- Works the lock of a blanket chest and stays in it for show, with a tassel on a cord through its grip. 120 a year.
- Datum: the key's axis at the front's inside face; depth is positive inward.
- Way in: the outside plate is at −21.5. The narrowest keyhole is a 9.2 mm circle with a slot 5.2 mm wide, reaching 20.6 mm below the axis.
- Lock plate: depth 0 to 2. The key must turn behind it.
- Wards: two 4 mm pins, 12 mm from the axis, depth 2 to 6.
- Centre pin: 3.8 mm, depth 7 to 22; a collar closes the space at 22.1.
- Bolt at depth 15 to 18, tumbler at 18 to 20. Both need a bit that sweeps 18 mm; the bolt's recess reaches 20 mm from the axis.
- Turned by finger and thumb, up to 0.5 N m.

Bow, stem and bit lie in one plane, so the key suits investment casting in steel with a single flat parting. Only the hollow in the stem is drilled afterwards: 4 mm, 16 mm deep, to turn on the 3.8 mm pin.

The stem is 8 mm across, which leaves a 2 mm wall round the bore. The bit is 4 mm thick, reaches 18 mm from the axis and runs from depth 3 to 22. That clears the lock plate by 1 mm and covers both bolt and tumbler. At 0.5 N m its tip pushes with 28 N.

A 6 mm cut, from 9 to 15 mm off the axis, passes the 4 mm wards with 1 mm on either side. It is open toward the bow and ends 2 mm beyond them.

The bow is a 32 × 22 mm ring, 5 mm thick, with an opening for the cord. It starts about 30 mm outside the plate, so fingers have room to turn it.

The model, in CadQuery:

```python
"""Key."""

from math import hypot, sqrt
import cadquery as cq

SHEET = 2
KEY_D = 8
BOW = (32, 22, 5)
BOW_Z = -62
BIT_R, BIT_T, BIT_L, KEY_TIP, KEY_PIN_D, KEY_BORE = 18, 4, 19, 22, 4, 16
STUMP_D = 4
STUMP_L = 4
WARDS = [(side * 8.5, -8.5) for side in (-1, 1)]  # one each side of the keyhole: a wrong key neither locks nor unlocks


def key_casting():
    wide, long, thick = BOW
    neck = BOW_Z + long / 2
    bow = (
        cq.Workplane("YZ")
        .workplane(offset=-thick / 2)
        .pushPoints([(0, BOW_Z)])
        .slot2D(wide, long)
        .pushPoints([(0, BOW_Z)])
        .slot2D(wide - 2 * thick, long - 2 * thick)
        .extrude(thick)
        .faces("|X")
        .edges()
        .fillet(2)
    )
    stem = (
        cq.Workplane("XZ")
        .polyline([
            (0, neck - 3),
            (2, neck - 3),
            (5.5, neck + 3),
            (5.5, neck + 5),
            (KEY_D / 2, neck + 7),
            (KEY_D / 2, KEY_TIP),
            (0, KEY_TIP),
        ])
        .close()
        .revolve(360, (0, 0, 0), (0, 1, 0))
    )
    corner = sqrt(BIT_R**2 - (BIT_T / 2) ** 2)
    bit = (
        cq.Workplane("XY", origin=(0, 0, KEY_TIP))
        .moveTo(-BIT_T / 2, 0)
        .lineTo(-BIT_T / 2, -corner)
        .threePointArc((0, -BIT_R), (BIT_T / 2, -corner))
        .lineTo(BIT_T / 2, 0)
        .close()
        .extrude(-BIT_L)
    )
    # the cut that clears the wards
    ward_cut = (
        cq.Workplane("XY", origin=(0, -hypot(*WARDS[0]), 0))
        .box(2 * BIT_T, STUMP_D + 2, SHEET + STUMP_L + 2, centered=(True, True, False))
    )
    return bow.union(stem).union(bit).cut(ward_cut)


result = (
    key_casting()
    .faces(">Z")
    .workplane(origin=(0, 0, KEY_TIP))
    .hole(KEY_PIN_D, KEY_BORE)
)
```
